The lid of a serving robot's head carries the staff's touch screen, the emergency stop and two lit eyes. Datum: the shell's flat rim is height 0; x counts rearward from the robot's axis.

- The rim's outline has arcs of 252 mm (front), 114, 280 and 140 mm (rear). Toward the front it falls at 39 degrees; flat and slope would meet at x -46, but a 200 mm radius rounds the break from x 25 to x -101. The shell's wall is 3 mm thick and leans outward by 0.7 degrees as it rises.
- Screw seats: M4 at x -209, y ±48, height -157; 2.9 mm tapping at x 125, y ±40, height -3.
- Touch screen: glass 179 x 114 x 1.8 mm, display 164 x 97 behind it, centred at x -150 on the slope, on 0.8 mm tape. It should lie flush.
- Stop button: 16.2 mm hole at x 96, pressed with up to 100 N.
- Eyes at x 43, y ±86: each has 2.9 mm screws from below at x 40, 19 mm to either side, and a lead at x 22.
- Wiped daily. 2,000 a year.

The lid is pressed all day, so I mould it in polycarbonate, which is tough, 3.5 mm thick. Wiping is its weak side: alkaline cleaners and solvents can crack it, first round the screws, so it is wiped only with mild soap or a cleaner approved for polycarbonate. Dark, it merges with the screen's glass.

It is a plate that follows the rim and its slope, with a lip about 2 mm thick reaching 5 mm into the shell to locate it. All openings are cut upright, even those on the slope, so the mould needs no slides. If the lip's inner face followed the shell's lean, it would catch on the mould's core by up to 0.08 mm, so it leans 0.5 degrees the other way. A single cone with that lean would leave no lip from 95 mm below the flat rim, so down the slope the face is made in slices 20 mm long, each set to its own height of rim. The steps between them are at most 0.34 mm, and the lip is 1.7 to 2.2 mm thick.

The screen's glass lies in a pocket 2.6 mm deep, which is glass plus tape, so it is flush. It goes in from outside: a finger presses it onto its ledge and not off its tape.

All four lid screws are sunk in cups with 2.5 mm walls. The front cups reach down to the seats far below the slope. The rear screws stand about 49 mm from the stop button, so a hard press has support close by. The button sits in a dish 5 mm deep and 38 mm across its floor. The dark lid alone would lack the yellow background that ISO 13850 asks for behind an emergency stop, so a yellow ring label, 37 mm outside and 17 mm inside, is stuck into the dish before the button goes in. The button's collar holds its inner edge down, and 3.5 mm of yellow shows all round the 30 mm head. The eyes get 3.2 mm screw holes and a 7 mm hole each for the lead.

The model, in CadQuery:

```python
"""Canopy top, the lid of the head. z counts from the floor: the shell's flat rim, height 0 in the brief, is at z = 1381 (HEAD_TOP). The spine is the upright at the front that carries the head."""

import math
import cadquery as cq

WALL = 3
THIN = 2.5
TAPPER_HOLE = 3.2
CLEAR = {3: 3.4, 4: 4.5, 5: 5.5, 6: 6.6, 10: 10.5}  # ISO 273 clearance holes
SPINE_R = 248
SPINE_TOP = 1050
TAPE_T = 0.8
HEAD_DRAFT, HEAD_TOP = 0.7, 1381
SHOULDER_R, SHOULDER_ANGLE, FLANK_R, TIP_R = 110, 39, 276, 136  # its plan: four arcs a side, the first is the spine's
BROW_X, BROW_SLOPE, BROW_R = -46, 39, 200  # where the top breaks to the front
CAP_T, CAP_LIP = 3.5, 5
LIP_DRAFT, LIP_SLICE = 0.5, 20  # of the lip's inner face
STOP_X, STOP_HOLE = 96, 16.2
STOP_DISH_D, STOP_DISH = 38, 5  # the button stands in a dish, on a yellow ring label 37 x 17
EYE_X = 43
EYE_Y = 86
EYE_SCREW_Y = 19
EYE_BOARD_X = -3
EYE_LEAD_X = 22
TOUCH_X = -150
TOUCH_GLASS = (179, 114, 1.8)
TOUCH_LCD = (164, 97, 4)
TOUCH_LEDGE = CAP_T - TOUCH_GLASS[2] - TAPE_T
SPINE_POST_TOP = 1218
HEAD_T = 6
LID_FRONT, LID_TIP, LID_TIP_Z = [(-209, -48), (-209, 48)], [(125, -40), (125, 40)], HEAD_TOP - 3  # the top's sunk screws
SIDES = (-1, 1)
FAR = 700


def tan(degrees):
    return math.tan(math.radians(degrees))


def sin(degrees):
    return math.sin(math.radians(degrees))


def cos(degrees):
    return math.cos(math.radians(degrees))


def peg(point, d, length, draft=0.0):
    """An upright boss or core pin; with draft it grows upward."""
    if draft:
        solid = cq.Solid.makeCone(d / 2, d / 2 + length * tan(draft), length, cq.Vector(*point))
    else:
        solid = cq.Solid.makeCylinder(d / 2, length, cq.Vector(*point))
    return cq.Workplane(obj=solid)


def egg(inset, z):
    """The canopy's plan: the spine's arc, a shoulder, a flank and the tip."""
    shoulder_x = -cos(SHOULDER_ANGLE) * (SPINE_R - SHOULDER_R)
    shoulder_y = sin(SHOULDER_ANGLE) * (SPINE_R - SHOULDER_R)
    flank_y = shoulder_y - (FLANK_R - SHOULDER_R)
    tip_x = shoulder_x + math.sqrt((FLANK_R - TIP_R) ** 2 - flank_y**2)
    turn = math.degrees(math.atan2(-flank_y, tip_x - shoulder_x))
    arcs = [  # centre, radius, start and end angle
        (tip_x, 0, TIP_R, -turn, turn),
        (shoulder_x, flank_y, FLANK_R, turn, 90),
        (shoulder_x, shoulder_y, SHOULDER_R, 90, 180 - SHOULDER_ANGLE),
        (0, 0, SPINE_R, 180 - SHOULDER_ANGLE, 180 + SHOULDER_ANGLE),
        (shoulder_x, -shoulder_y, SHOULDER_R, 180 + SHOULDER_ANGLE, 270),
        (shoulder_x, -flank_y, FLANK_R, 270, 360 - turn),
    ]
    plan = cq.Workplane("XY", origin=(0, 0, z)).moveTo(
        tip_x + (TIP_R - inset) * cos(turn), -(TIP_R - inset) * sin(turn)
    )
    for x, y, radius, start, end in arcs:
        r, middle = radius - inset, (start + end) / 2
        plan = plan.threePointArc(
            (x + r * cos(middle), y + r * sin(middle)),
            (x + r * cos(end), y + r * sin(end)),
        )
    return plan.close()


def egg_cone(inset=0.0, draft=HEAD_DRAFT, at=SPINE_TOP):
    """The plan drawn upward; it has its inset at the height at."""
    z0, z1 = SPINE_TOP - 20, HEAD_TOP + 40
    return egg(inset + (at - z0) * tan(draft), z0).extrude(z1 - z0, taper=-draft)


def brow_z(x, out=0.0):
    return HEAD_TOP + (x - BROW_X) * tan(BROW_SLOPE) + out / cos(BROW_SLOPE)


def below_top(out=0.0):
    x, z = BROW_X + BROW_R * tan(BROW_SLOPE / 2), HEAD_TOP - BROW_R  # centre of the rounded break
    r = BROW_R + out
    return (
        cq.Workplane("XZ")
        .moveTo(-400, brow_z(-400, out))
        .lineTo(x - r * sin(BROW_SLOPE), z + r * cos(BROW_SLOPE))
        .threePointArc((x - r * sin(BROW_SLOPE / 2), z + r * cos(BROW_SLOPE / 2)), (x, z + r))
        .lineTo(400, HEAD_TOP + out)
        .lineTo(400, 900)
        .lineTo(-400, 900)
        .close()
        .extrude(FAR, both=True)
    )


def rim_z(x):
    """Height of the shell's rim, with its rounded break."""
    run = max(BROW_X + BROW_R * tan(BROW_SLOPE / 2) - x, 0)
    return HEAD_TOP - BROW_R + math.sqrt(BROW_R**2 - run**2) if run < BROW_R * sin(BROW_SLOPE) else brow_z(x)


def lip_core():
    """The mould's core inside the lip. It widens downward, in slices that each start from their own height of rim."""
    cuts, core = [*range(-260, 1, LIP_SLICE), FAR], cq.Workplane()
    for x0, x1 in zip(cuts, cuts[1:]):
        z = rim_z((x0 + x1) / 2)
        cone = egg_cone(WALL + 2.25 - (z - SPINE_TOP) * tan(HEAD_DRAFT), LIP_DRAFT, z)
        upturned = cone.rotate((0, 0, z), (1, 0, z), 180)
        piece = cq.Workplane("XY", origin=(x0, -FAR, SPINE_TOP)).box(
            x1 - x0, 2 * FAR, HEAD_TOP + 10 - SPINE_TOP, centered=False
        )
        core = core.union(upturned.intersect(piece))
    return core


CAP_Z = HEAD_TOP + CAP_T
EYE_SCREWS = [(EYE_X + EYE_BOARD_X, s * EYE_Y + e * EYE_SCREW_Y) for s in SIDES for e in SIDES]


def touch_opening(size, grow, low, high):
    """An upright opening round a plate that lies between low and high on the slope."""
    foot = (TOUCH_X - (low + high) / 2 * sin(BROW_SLOPE), 0, brow_z(TOUCH_X) - 42)
    outline = (
        cq.Sketch()
        .rect(size[1] * cos(BROW_SLOPE) + (high - low) * sin(BROW_SLOPE) + 2 * grow, size[0] + 2 * grow)
        .vertices()
        .fillet(0.5 + grow)
        .reset()
    )
    return cq.Workplane("XY", origin=foot).placeSketch(outline).extrude(95, taper=-0.6)


def touch_pocket(grow=0.0):
    """The screen's glass lies in it from outside, so that a finger presses it onto the ledge."""
    return touch_opening(TOUCH_GLASS, 0.3 + grow, TOUCH_LEDGE, CAP_T).cut(below_top(TOUCH_LEDGE - grow))


LID_SCREWS = [(x, y, SPINE_POST_TOP + HEAD_T, CLEAR[4] + 0.7) for x, y in LID_FRONT] + [(x, y, LID_TIP_Z, TAPPER_HOLE + 0.6) for x, y in LID_TIP]


def lid_cup(x, y, z, grow=0.0):
    """Sinks a screw of the canopy's top; grown by its wall, it stands on z."""
    return peg((x, y, z + THIN - grow), 8.6 + 2 * grow, 45, 1)


STOP_Z = CAP_Z - STOP_DISH


def stop_dish(grow=0.0):
    return peg((STOP_X, 0, STOP_Z - grow), STOP_DISH_D + grow, 2 * STOP_DISH, 30)


part = egg_cone(0.4).intersect(below_top(CAP_T)).cut(below_top())
lip = egg_cone(WALL + 0.25).intersect(below_top(1)).cut(below_top(-CAP_LIP)).cut(lip_core())
part = part.union(lip)  # lip that locates it
for x, y, z, hole in LID_SCREWS:
    part = part.union(lid_cup(x, y, z, THIN).intersect(below_top(1)))
    part = part.cut(lid_cup(x, y, z)).cut(peg((x, y, z - 1), hole, 5))
part = part.union(stop_dish(CAP_T).intersect(below_top(1))).cut(stop_dish())
part = part.union(touch_pocket(THIN).intersect(below_top(1))).cut(touch_pocket())
part = part.cut(touch_opening(TOUCH_LCD, 0.3, TOUCH_LEDGE - THIN, TOUCH_LEDGE))
part = (
    part.copyWorkplane(cq.Workplane("XY", origin=(0, 0, CAP_Z)))
    .pushPoints([(STOP_X, 0)])
    .hole(STOP_HOLE, STOP_DISH + CAP_T)
    .pushPoints(EYE_SCREWS)
    .hole(TAPPER_HOLE, STOP_DISH + CAP_T)
    .pushPoints([(EYE_LEAD_X, s * EYE_Y) for s in SIDES])  # the eyes' leads
    .hole(2 * 3.5, STOP_DISH + CAP_T)
)

result = part
```
